This is the outer half of a toy robot's right thigh, which swings 16° about the hip at each step. Coordinates in mm: o outward from the seam, then (y backward from the hip, z above the floor).

- Hip rod: 4 mm at (0, 168), ending at o 9.2; its 7 mm clip bears at o 7.
- Knee pin: at (0, 113), 8.37 mm across at o 12.7 and tapering outward. The shin's fork starts at o 15; a link's eye passes 13.3 mm from the axis. The shin stays upright as the thigh swings back; with the leg straight its top edge lies at z 110, y −30 to 13.
- Inner half: 5.2 mm screw bosses end at o −7, at (7, 147) and (−2, 154). Seam edge: y −28 to 11.5 at z 118, where it starts, −30 to 14 at 124, −27 to 19 at 143, −23 to 20 at 160, −17 to 17 at 174, closing at 183.5.
- Cover pad: 8.2 mm screw post landing at o 16.4, (0, 141.5); 2.9 mm pegs at (−7.5, 148.5) and (7, 156).

The leg may carry the whole toy, 9.6 N. 100,000 a year.

Nothing here is heavily loaded: 9.6 N on the hip's bearing, 4 mm by 6 mm long, is 0.4 MPa. Shape and assembly decide, so it is an ABS shell with 1.9 mm walls, moulded across the leg.

The hip bore runs through a 7.4 mm boss that ends at o 7. A 13 mm recess there takes the clip. At the knee the shell ends in a round lug of 12.2 mm radius, which clears the passing link eye by about 1 mm. Its face at o 14.6 leaves 0.4 mm to the shin's fork, and its hole gives the pin 0.12 mm of play.

One gap sets the height of the lower edge. At the end of the swing the front of this edge, 28 mm before the knee's axis, comes down toward the shin's top edge, which lies 3 mm below the axis. An edge at z 118, 5 mm above the axis, would come down to 28 sin 16° − 5 cos 16° = 2.91 mm below it. Of the 0.09 mm left, half the pin's play would take 0.06 mm as the thigh sinks on it, and the last 0.03 mm is less than the mouldings' tolerance, so the two could knock at each step. The edge therefore lies at z 118.5. It comes down to 28 sin 16° − 5.5 cos 16° = 2.43 mm, which leaves 0.57 mm, or 0.51 mm once the thigh has sunk on the pin. The inner half starts at z 118 and could still knock, so its designer is asked to raise its lower edge 0.5 mm too before the moulds are made, still from y −28 to 11.5, so that the two halves meet.

Two screw wells reach 8 mm past the seam and seat over the inner half's bosses, which also lines the halves up. Their mouths lie under the pad, so no head shows. For the pad itself there are a shallow round seat at o 16.4 with a pilot hole, and two 3.1 mm holes for the pegs.

CAD program (FreeCAD, mm):

```python
"""Right thigh outer, drawn as the left one and mirrored at the end, so that o runs along -x in the result."""

import math
import FreeCAD as App
import Part
from FreeCAD import Vector

WALL = 1.9
RUN = 0.12
DRAFT, SKIN_DRAFT, END_DRAFT = 0.9, 3, 1  # round pins, and a loft's sides and ends
SCREW_L = 8
PILOT, CLEAR_HOLE, BOSS_D = 2.06, 2.9, 5.2
WELL_D, WELL_POST, WELL_FLOOR, WELL_SOCKET = 5.6, 8.2, 1.8, 1
PEG_D = 3
FAIRING = 40  # passes that draw a loft to its sections
KNEE_Z = 113
HIP_Z = 168
KNEE_R = 12.2
KNEE_FORK = 15
KNEE_SEAT = 17
THIGH_ROWS = [(124, -30, 14, 21.5, 31, -5, 0.74, 0.75), (143, -27, 19, 17.5, 31, -2, 0.72, 0.75), (160, -23, 20, 13, 29, 0, 0.72, 0.75), (174, -17, 17, 9, 27, 0, 0.72, 0.75),
              (181, -10.5, 11, 6, 24, 0, 0.72, 0.75), (183.5, -5, 6, 4, 18, 0, 0.72, 0.75)]
THIGH_FOOT = (118.5, -28, 11.5, 19.5, 28.5, -5, 0.74, 0.75)  # its front clears the shin's top edge at the end of the swing
THIGH_SCREWS = [(7, 147, 7, 10), (-2, 154, 7, 10)]  # under the pad
PAD_SCREW, PAD_SEAT = (0, 141.5), 16.4
PAD_PEGS = [(-7.5, 148.5), (7, 156)]
HIP_ROD_D = 4
CLIP_SEAT = 7
LEFT = Vector(1, 0, 0)  # outlines as (y, z); heights run to the robot's left


def slope(degrees):
    return math.tan(math.radians(degrees))


def rod(u, v, d, h0, h1, draft=DRAFT, seam=0):
    """A pin, boss or hole: d across at height h0, narrowing toward h1. Its seam is turned from +z about x."""
    base, way = Vector(h0, u, v), LEFT * math.copysign(1, h1 - h0)
    length = abs(h1 - h0)
    if draft:
        solid = Part.makeCone(d / 2, d / 2 - length * slope(draft), length, base, way)
    else:
        solid = Part.makeCylinder(d / 2, length, base, way)
    return solid.rotated(base, LEFT, seam) if seam else solid


def between(rows, v):
    """The row at v, on curves that pass through the given rows and never overshoot them."""
    k = min(max(sum(r[0] <= v for r in rows) - 1, 0), len(rows) - 2)
    step = rows[k + 1][0] - rows[k][0]
    t = min(max((v - rows[k][0]) / step, 0), 1)
    out = [v]
    for i in range(1, len(rows[0])):
        p, q, r = ((rows[j + 1][i] - rows[j][i]) / (rows[j + 1][0] - rows[j][0]) for j in (max(k - 1, 0), k, min(k + 1, len(rows) - 2)))
        m0, m1 = (2 * a * q / (a + q) if a * q > 0 else 0 for a in (p, r))
        out.append((1 + 2 * t) * (1 - t) ** 2 * rows[k][i] + t * t * (3 - 2 * t) * rows[k + 1][i] + step * t * (1 - t) * ((1 - t) * m0 - t * m1))
    return out


def arch(a, b, high, crown, full, drop, tilt):
    """Half a section, from rim point a over a crown to rim point b. full: 0.55 is an ellipse, 1 nearly square."""
    a, b = (Vector(-drop, p[0], p[1]) for p in (a, b))
    up = Vector(1, 0, tilt) * (high + drop)
    foot = a + (b - a) * crown
    halves = []
    for p, k in zip((a, b), full):
        inward = foot - p
        lean = min(k * high * slope(SKIN_DRAFT), 0.25 * inward.Length) / inward.Length
        halves.append([p, p + up * k + inward * lean, foot + up - inward * k])
    return [*halves[0], foot + up, *reversed(halves[1])]


def faired(values):
    """The poles of a smooth curve through evenly spaced values."""
    n, poles = len(values) - 1, values
    blends = [[math.comb(n, j) * (i / n) ** j * (1 - i / n) ** (n - j) for j in range(n + 1)] for i in range(n + 1)]
    for _ in range(FAIRING):
        poles = [pole + value - sum(w * p for w, p in zip(blend, poles)) for pole, value, blend in zip(poles, values, blends)]
    return poles


def bezier(poles):
    curve = Part.BezierCurve()
    curve.setPoles(list(poles))
    return curve.toShape()


def bezier_face(rails):
    surface = Part.BezierSurface()
    surface.increase(len(rails) - 1, len(rails[0]) - 1)
    for i, rail in enumerate(rails, 1):
        for j, pole in enumerate(rail, 1):
            surface.setPole(i, j, pole)
    return surface.toShape()


def lofted(*runs):
    """A half body lofted through runs of arches, with a crease from one run to the next."""
    faces, rim, chords = [], [], []
    for run in runs:
        rails = [[Vector(*p) for p in zip(*(faired(values) for values in zip(*(tuple(a[k]) for a in run))))] for k in range(7)]
        faces += [bezier_face(rails[:4]), bezier_face(rails[3:])]
        rim += [bezier(rails[0]), bezier(rails[6])]
    for end in (runs[0][0], runs[-1][-1]):
        chords.append(Part.makeLine(end[0], end[6]))
        faces.append(Part.Face(Part.Wire([bezier(end[:4]), bezier(end[3:]), chords[-1]])))
    faces.append(Part.Face(Part.Wire([*rim[::2], chords[1], *rim[::-2], chords[0]])))
    skin = Part.makeCompound(faces)
    skin.sewShape()
    return Part.makeSolid(skin.Shells[0])


def thigh_body(wall=0, count=17):
    """One half of a smooth body on a parting plane. A row: v, u0, u1, height above, height below, u of the crown, fullness at u0, fullness at u1.
    The foot is a row that ends the body in a straight chamfer. With a wall it is the room inside."""
    low, top = THIGH_ROWS[0][0], THIGH_ROWS[-1][0] - wall
    fine = []
    for k in range(121):
        v = low + (top - low) * k / 120
        near = [(between(THIGH_ROWS, v + wall * math.sin(t)), wall * math.cos(t)) for t in (j * math.pi / 16 for j in range(-7, 8))]
        fine.append((v, max(r[1] + w for r, w in near), min(r[2] - w for r, w in near), min(r[3] - w for r, w in near), *between(THIGH_ROWS, v)[5:]))
    run = [0]
    for a, b in zip(fine, fine[1:]):
        run.append(run[-1] + math.hypot(b[0] - a[0], (b[1] - a[1]) / 1.5, (b[2] - a[2]) / 1.5))
    along = [(s, *row) for s, row in zip(run, fine)]
    rows = [between(along, run[-1] * k / (count - 1))[1:] for k in range(count)]
    rise, side_wall = (-0.8, wall + 0.3) if wall else (0, 0)
    foot = (THIGH_FOOT[0] + rise, THIGH_FOOT[1] + side_wall, THIGH_FOOT[2] - side_wall, THIGH_FOOT[3] - side_wall, *THIGH_FOOT[5:])
    v0, v1 = foot[0], rows[-1][0]

    def section(v, u0, u1, height, crown, *full):
        return arch((u0, v), (u1, v), height, (crown - u0) / (u1 - u0), full, 0.5 if wall else 0, slope(END_DRAFT) * (v0 + v1 - 2 * v) / (v1 - v0))

    return lofted(*([section(*row) for row in part] for part in ([foot, rows[0]], rows)))


def pilot(u, v, mouth, depth):
    return rod(u, v, PILOT, mouth - math.copysign(0.1, depth), mouth + depth)


def screw_posts(screws):
    return [rod(u, v, WELL_POST, -(seat + WELL_SOCKET), 70, -DRAFT) for u, v, seat, _ in screws]


def screw_holes(screws):
    socket, mouth = BOSS_D / 2 + 0.1, WELL_D / 2 + 90 * slope(DRAFT)
    well = [(0, -2), (socket + 0.3, -2), (socket, 0), (CLEAR_HOLE / 2, 0), (CLEAR_HOLE / 2, WELL_FLOOR), (WELL_D / 2, WELL_FLOOR), (mouth, 90 + WELL_FLOOR), (0, 90 + WELL_FLOOR)]
    holes = []
    for u, v, seat, _ in screws:
        points = [Vector(h - seat, u + r, v) for r, h in well]
        holes.append(Part.Face(Part.makePolygon(points + points[:1])).revolve(Vector(-seat, u, v), LEFT, 360))
    return holes


def thigh_form(wall=0):
    """The thigh's skin, or with a wall its room."""
    lug = rod(0, KNEE_Z, 2 * (KNEE_R - wall), -0.5 if wall else 0, 40)
    cuts = [rod(0, KNEE_Z, 2 * (KNEE_R + 0.6 + wall), KNEE_FORK - 0.4 - wall, 50, -DRAFT, 180)]
    # The seams of these two point at the nearest screw post
    cuts += [rod(*at, across + 2 * wall, seat - wall, 30, -2, seam)
             for at, across, seat, seam in (((0, HIP_Z - 2), 13, CLIP_SEAT, 170.5), (PAD_SCREW, WELL_POST + 0.5, PAD_SEAT, -52))]
    return thigh_body(wall).fuse(lug).cut(cuts)


def thigh_half():
    posts, holes = screw_posts(THIGH_SCREWS), screw_holes(THIGH_SCREWS)
    lug = KNEE_FORK - 0.4 - WALL
    knee_pin = WELL_POST + 2 * (KNEE_SEAT + WELL_SOCKET - lug) * slope(DRAFT)
    posts.append(rod(0, HIP_Z, HIP_ROD_D + 3.4, 1, 40, -DRAFT))
    holes += [rod(0, HIP_Z, HIP_ROD_D + 3 * RUN, 0, 21), rod(0, KNEE_Z, knee_pin + RUN, 0, 30, 0)]
    posts.append(rod(*PAD_SCREW, BOSS_D, PAD_SEAT - SCREW_L - 0.6, 40, -DRAFT))
    holes += [pilot(*PAD_SCREW, PAD_SEAT, 0.8 - SCREW_L), *(rod(y, z, PEG_D + 0.1, 2, 30, 0) for y, z in PAD_PEGS)]
    # The screw posts run on below the parting plane, each cut in one piece from a thicker blank
    blanks = [rod(u, v, WELL_POST + 2, -10, 1, 0) for u, v, _, _ in THIGH_SCREWS]
    below = Part.makeBox(20, 100, 120, Vector(-20, -50, 80))
    room = thigh_form(WALL).fuse(below).cut(posts)
    return thigh_form().fuse(blanks).cut(room).cut(holes).removeSplitter()


result = thigh_half().mirror(Vector(0, 0, 0), Vector(1, 0, 0))
Part.show(result)
```
